Where a tension spring hooks on to a robot's rod, it needs a seat that turns with it. Distances are from the rod's axis, along a cross pin.

The pin is ground, 3.97 mm thick, and square to the rod, which is 15 mm across. A clip on the pin, 7 mm across, has its inner face at 17.2. The spring pulls square to the pin with 50 N; its hook is of 1.6 mm wire and must stay at 14, so that the 12 mm coil keeps clear of the rod. The rod swings 40 degrees each way, many times a minute.

The hook must also stay square to the pin, because that is what stops the rod from rolling about its own axis. No grease is allowed. 4,800 a year.

I make it a small grooved roller of acetal, turned and parted from rod. It runs dry on the ground pin, and 50 N on a 4 mm bore 9.5 long is only 1.3 MPa.

The length of 9.5 fills the 9.7 between rod and clip, with 0.2 of play. The groove's middle is 6.4 from the end toward the rod, which puts the hook at 14. That long end is what keeps the spring off the rod.

The groove is 1.7 wide for 1.6 wire, so the hook can hardly lean. If the rod rolls, the pin tilts against the hook and the spring turns it back. The groove is 8 across at its root, which leaves 2 mm of wall over the pin. The rims are 11 across and stand 1.5 up, almost the full wire.

The model, in build123d:

```python
"""Spring bush."""

import math
from functools import cache
from build123d import *

ROD_D = 15
PIN_D = 4
BUSH_GAP = 0.1
BUSH_D, BUSH_L, BUSH_GROOVE_D, BUSH_GROOVE_W = 11, 9.5, 8, 1.7  # the close groove holds a hook square to its pin, so that the springs bring a rolled rod back
SPRING_X = 14
BUSH_GROOVE_AT = SPRING_X - ROD_D / 2 - BUSH_GAP


def corners(points):
    """A closed outline as (end, via) pairs: via is a point on an arc, or None for a line.
    A third number rounds that corner, or chamfers it if negative; a third pair is the via of an arc that ends there."""
    path = []
    for before, (x, y, *how), after in zip(points[-1:] + points, points, points[1:] + points[:1]):
        if not how or isinstance(how[0], tuple):
            path.append(((x, y), how[0] if how else None))
            continue
        here = Vector(x, y)
        back, on = (Vector(*before[:2]) - here).normalized(), (Vector(*after[:2]) - here).normalized()
        half = math.acos(back.dot(on)) / 2
        leg = how[0] / math.tan(half) if how[0] > 0 else -how[0]
        via = here + (back + on).normalized() * (how[0] / math.sin(half) - how[0])
        path += [(tuple(here + back * leg)[:2], None), (tuple(here + on * leg)[:2], tuple(via)[:2] if how[0] > 0 else None)]
    return [step for last, step in zip(path[-1:] + path, path) if math.dist(last[0], step[0]) > 1e-6]


def sketch(points, plane=Plane.XY):
    path = corners(points)
    edges = [Edge.make_three_point_arc(a, via, b) if via else Edge.make_line(a, b) for (a, _), (b, via) in zip(path[-1:] + path, path)]
    return plane * Face(Wire(edges))


def section(points):
    """Half of a round piece's section, as (radius, z), to revolve about z."""
    return sketch(points, Plane.XZ)


def ring(bore, outside, low, high, edge=0):
    how = (-edge,) if edge else ()
    return section([(bore / 2, low, *how), (outside / 2, low, *how), (outside / 2, high, *how), (bore / 2, high, *how)])


@cache
def make_spring_bush():
    """Its long end, on z = 0, keeps the spring off the rod."""
    with BuildPart() as bush:
        revolve(ring(PIN_D, BUSH_D, 0, BUSH_L), Axis.Z)
        revolve(ring(BUSH_GROOVE_D, BUSH_D, BUSH_GROOVE_AT - BUSH_GROOVE_W / 2, BUSH_GROOVE_AT + BUSH_GROOVE_W / 2), Axis.Z, mode=Mode.SUBTRACT)
    return bush.part


result = make_spring_bush()
```
